We need the housing of a hopping robot's telescopic leg, ten a year, as light as possible: it guides a 1.0 mm rod, holds the spring and carries the robot's body. Heights are from its lower face. A 0.6 mm thick slider, 2.6 mm across with four keys 1.7 mm wide and 3.6 mm across, starts at 0.6 and must be stopped when its top reaches 13.6; the 2.5 mm spring above it seats at 18.4 and pushes with up to 0.95 N. A keyed cap of the slider's outline enters the lower end by 0.4. Two 0.16 mm plates hold the case: the lower, with its underside at 13.9, has a 4.6 mm hole, and the upper rests at 18.9 and has a 2.7 mm hole with flats 2.1 mm apart. The case enters both from below.

Guideways, stop and spring seat lie one above the other inside a 5 mm part, which suits a resin print, built upright on its collar. Four windows, 1.9 mm wide, leave four posts; the slider's keys run between them, and the openings save mass and let resin drain. A closed 0.7 mm collar, 5 mm across, ties the posts at the foot.

At 13.6 mm a closed ring ties them again, and its flat underside stops the keys. Its bore is 3.0 mm and that of the posts below it 2.8, so the posts keep the coils from catching on the ring.

The roof has a 2.7 × 0.4 mm pocket for the spring and a 1.2 mm guide bore. Outside, the body steps from 4.7 to 4.4 mm at 13.8, just under the lower plate. A 2.6 mm pilot with flats 2.0 mm apart centres and clocks the case in the upper plate, while the roof round it takes the spring's thrust.

The model, in CadQuery:

```python
"""Leg case."""

import cadquery as cq

PLY = 0.16                      # airframe laminate
CORNER = 0.08                   # lead-in of the pilot
GLUE_GAP = 0.1                  # between the body's step and the lower plate, for glue
GUIDE_BORE = 1.2
LEAD_IN = 0.1
CASE_L = 18.9
CASE_D = 4.7
CASE_NECK_D = 4.4
CASE_ROOF = 0.9
COLLAR_D = 5
COLLAR_H = 0.7
CASE_WINDOW, SEAT_WINDOW = 1.9, 1.5     # below and above the stop ring
CASE_BORE, KEYWAY_D = 2.8, 3.8          # the posts keep the coils inside the stop ring's bore
SEAT_BORE, STOP_RING_H = 3, 0.6         # a closed ring ties the posts; its flat underside meets 2.2 mm2 of the slider's keys
POCKET_D, POCKET_H = 2.7, 0.4           # seats the spring in the roof
PILOT_D, PILOT_FLATS = 2.6, 2           # centres and clocks the case in the upper cross plate
REST_H = 0.6
SLIDER_H = 0.6
LEG_TRAVEL = 12.4                       # stores 6.25 mJ, the highest hop with 2 g aboard; the stop leaves 1 mm between the coils
AXIS_Z = 51.3
CROSS_Z = 2.5
CASE_TOP = AXIS_Z + CROSS_Z - PLY / 2
CASE_Z = CASE_TOP - CASE_L
LOWER_Z = AXIS_Z - CROSS_Z - PLY / 2


def keyed_disc(disc_d, key_w, key_d):
    """A disc with four keys: the section of the cage's hollow, and of what goes into it."""
    return (
        cq.Sketch()
        .rect(key_d, key_w)
        .rect(key_w, key_d)
        .circle(key_d / 2, mode="i")
        .circle(disc_d / 2)
        .clean()
    )


def round_edges(part, diameter):
    return part.edges("%CIRCLE").filter(lambda e: abs(e.radius() - diameter / 2) < 1e-4)


def pilot_outline():
    return cq.Sketch().circle(PILOT_D / 2).rect(PILOT_FLATS, 2 * PILOT_D, mode="i")


def prism(section, z, height):
    return cq.Workplane("XY", origin=(0, 0, z)).placeSketch(section).extrude(height)


def cylinder(diameter, z, height):
    return cq.Workplane("XY", origin=(0, 0, z)).circle(diameter / 2).extrude(height)


stop, roof = REST_H + SLIDER_H + LEG_TRAVEL, CASE_L - CASE_ROOF
part = (
    cylinder(COLLAR_D, 0, COLLAR_H)
    .union(cylinder(CASE_D, 0, LOWER_Z - GLUE_GAP - CASE_Z))
    .union(cylinder(CASE_NECK_D, 0, CASE_L))
    .faces(">Z").edges().chamfer(LEAD_IN)
    .union(prism(pilot_outline(), 0, CASE_L + PLY))
    .faces(">Z").edges().chamfer(CORNER)
    .cut(prism(keyed_disc(CASE_BORE, CASE_WINDOW, KEYWAY_D), 0, COLLAR_H))
)
part = part.newObject(part.faces("<Z").val().innerWires()).edges().chamfer(LEAD_IN)
part = (
    part
    .cut(prism(keyed_disc(CASE_BORE, CASE_WINDOW, 2 * COLLAR_D), COLLAR_H, stop - COLLAR_H))
    .cut(cylinder(SEAT_BORE, stop, STOP_RING_H))
    .cut(prism(keyed_disc(SEAT_BORE, SEAT_WINDOW, 2 * COLLAR_D), stop + STOP_RING_H, roof - stop - STOP_RING_H))
    .cut(cylinder(POCKET_D, roof, POCKET_H))
)
part = round_edges(part, POCKET_D).sort(lambda e: e.Center().z).first().chamfer(LEAD_IN)
part = part.cut(cylinder(GUIDE_BORE, 0, CASE_L + 2 * PLY))
part = round_edges(part, GUIDE_BORE).chamfer(LEAD_IN)

result = part
```
